- The hub ties a gimbal's two fork plates to the roll motor that carries them.
- Datum: roll axis and the motor's mounting face; distances run forward from it, toward the ball.
- Motor: M3 threads 13 mm either side of the axis, horizontally. The shaft's 15 mm head stands 1.2 mm proud.
- Fork plates: horizontal, 4 mm thick, 12 mm apart, rear edges 2 mm forward. M3 screws enter from above and below 7 mm forward, on the axis and 29.5 mm either side; the middle ones reach 2.7 mm in.
- A wire bundle of 4.2 mm runs along the axis, guided at both ends by flanged bushes: 7 mm body, 11 mm flange, 2.4 long.
- The ball turns 25 mm forward.
- The fork must come off the motor from the front.
- Load: 3.7 N m tilting downward at 3 g.
- Yearly need: 20.

The tilting load sets the shape. Both motor screws lie at mid-height, so they resist it only through the distance to the hub's lower edge. A plain 12 mm bar would give them 6 mm and 3.7 / 0.006 = 620 N to share. A flange 19 high and 36 wide gives 9.5 mm and 390 N, or 195 N each.

In front of the 2 mm flange, a bar 12 × 10 × 68 fills the gap between the plates. They take the moment as a pair, 3.7 / 0.016 = 230 N each, over three M3 screws.

A 15 mm recess, 1.4 deep, centres the hub on the shaft's head. Behind it lies a pocket for the rear bush's flange. The wire way is 6.2, opened to 7.1 at both ends for the bushes. The middle threads break into it, but 2.9 mm of metal lies before the wires, more than the screws use.

It is milled from 6061-T6, which holds these threads.

The part in build123d (millimetres):

```python
"""Fork hub. x points upward and z rearward along the roll axis; z = 0 is the motor's mounting face, so the brief's forward distances are negative z."""

import math
from dataclasses import dataclass
from build123d import *

EDGE = 0.3  # broken edges and lead-ins
RING_PRESS = 0.01  # of a bearing's outer ring, M7
CLEAR = {2: 2.2, 2.5: 2.7, 3: 3.2}
BEARING_W = 5  # series 68
COIL_END = 1.8  # end windings
HEAD_H = 1.2  # shaft head: it seats on the bell, and is the pilot for the next link
HEAD_SEAT = HEAD_H + 0.2
WAVE_H = 0.8
CLIP_T = 1
SENSE_SEAT = 3
BUSH_D = 7
BUSH_BORE = 6
BUSH_FLANGE = 11
BUSH_T = 0.5
BUSH_SHORT = 2.4
LEAD_HOLE = BUSH_D + 0.1


@dataclass(frozen=True)
class Motor:
    d: float  # drum
    length: float
    bell: float  # length of the bell
    rim: float  # chamfer at its face
    face: float  # thickness of that face
    dish: float  # recess in that face
    relief: tuple  # lightening groove behind the face: inner and outer diameter, depth
    bolt: float  # thread in the face
    bolts: tuple  # the angles of those holes
    bolt_circle: float
    stator: float
    stack: float
    iron: tuple  # of the stator: width of a tooth, depth of the yoke and of a tooth's shoe
    ring: float  # outside of the magnet ring
    shaft: float
    bore: float
    groove: float  # circlip groove
    bearing: float
    back: float  # rear face of the base's plate
    skirt: float  # rim that centres the housing
    housing: float
    pilot: float
    room: float  # encoder room
    wall: float  # rear wall of the housing
    rim_circle: float  # four M2.5 join housing and base
    rim_sink: float  # depth of their counterbores
    lead: tuple  # radius and angle at which the leads pass the base
    tooth: float = 0  # height of the stop tooth on the bearing tube

    tube = property(lambda m: m.bearing + 3.5)
    seat = property(lambda m: m.bearing - RING_PRESS)
    neck = property(lambda m: m.shaft + 2.5)
    head = property(lambda m: m.neck + 2.5)
    tip = property(lambda m: m.shaft - 2)
    wave_z = property(lambda m: m.face + 0.2)
    front_z = property(lambda m: m.wave_z + WAVE_H)
    rear_z = property(lambda m: m.clip_z - BEARING_W)
    clip_z = property(lambda m: m.back - CLIP_T - EDGE)
    sense_z = property(lambda m: m.back + 0.5)
    end_z = property(lambda m: m.sense_z + SENSE_SEAT + EDGE)
    stack_z = property(lambda m: m.face + 0.4 + COIL_END)
    ring_z = property(lambda m: m.stack_z - 1)
    floor_z = property(lambda m: m.length - m.wall)


ROLL = Motor(d=52, length=31, bell=19.5, rim=0.8, face=5, dish=0.5, relief=(32, 46, 2.7), bolt=3, bolts=(90, 270), bolt_circle=26,
             stator=41, stack=8, iron=(3.6, 1.9, 1.5), ring=49, shaft=10, bore=6, groove=9.6, bearing=19,
             back=22.5, skirt=1, housing=52, pilot=49, room=36, wall=2.7, rim_circle=43.5, rim_sink=2.5, lead=(14.5, 30), tooth=2.8)
ROLL_X = 90.5  # face of the roll bell
FORK_GAP = 12
FORK_REAR = 89
HUB_T, HUB_L, HUB_PITCH = 10, 68, 29.5
HUB_FLANGE = (36, 19, 4)
HUB_RECESS = (BUSH_FLANGE + 0.5, HEAD_SEAT + BUSH_T)  # for the flange of the rear wire bush
HUB_BORE = BUSH_BORE + 0.2  # between the two bushes
HUB_FLANGE_T = ROLL_X + ROLL.dish - FORK_REAR
DOWN = (Align.CENTER, Align.CENTER, Align.MAX)


def polar(r, angle):
    return r * math.cos(math.radians(angle)), r * math.sin(math.radians(angle))


def ring_of(d, angles):
    return [polar(d / 2, a) for a in angles]


def on(x, y, z, normal):
    """A place on a face whose outward normal is given."""
    return Plane((x, y, z), z_dir=normal).location


def hole(d, depth):
    """A plain hole into the face at each current location."""
    Cylinder(d / 2, depth, align=DOWN, mode=Mode.SUBTRACT)


def pilot(d, depth):
    """A recess that centres the next piece, with its lead-in."""
    hole(d, depth)
    Cone(d / 2, d / 2 + EDGE, EDGE, align=DOWN, mode=Mode.SUBTRACT)


depth = HUB_T + HUB_FLANGE_T
with BuildPart() as part:
    with BuildSketch():
        RectangleRounded(HUB_FLANGE[1], HUB_FLANGE[0], HUB_FLANGE[2])
    extrude(amount=-HUB_FLANGE_T)
    with BuildSketch(Plane.XY.offset(-HUB_FLANGE_T)):
        RectangleRounded(FORK_GAP, HUB_L, 1)
    extrude(amount=-HUB_T)
    pilot(ROLL.head, HEAD_SEAT)
    hole(*HUB_RECESS)
    hole(HUB_BORE, depth)
    with Locations((0, 0, -HUB_RECESS[1]), on(0, 0, -depth, (0, 0, -1))):
        hole(LEAD_HOLE, BUSH_SHORT)
    with Locations(*ring_of(ROLL.bolt_circle, ROLL.bolts)):
        hole(CLEAR[3], depth)
    with Locations(*[on(FORK_GAP / 2, y, -HUB_FLANGE_T - HUB_T / 2, (1, 0, 0)) for y in (-HUB_PITCH, 0, HUB_PITCH)]):
        hole(3, FORK_GAP)

result = part.part
```
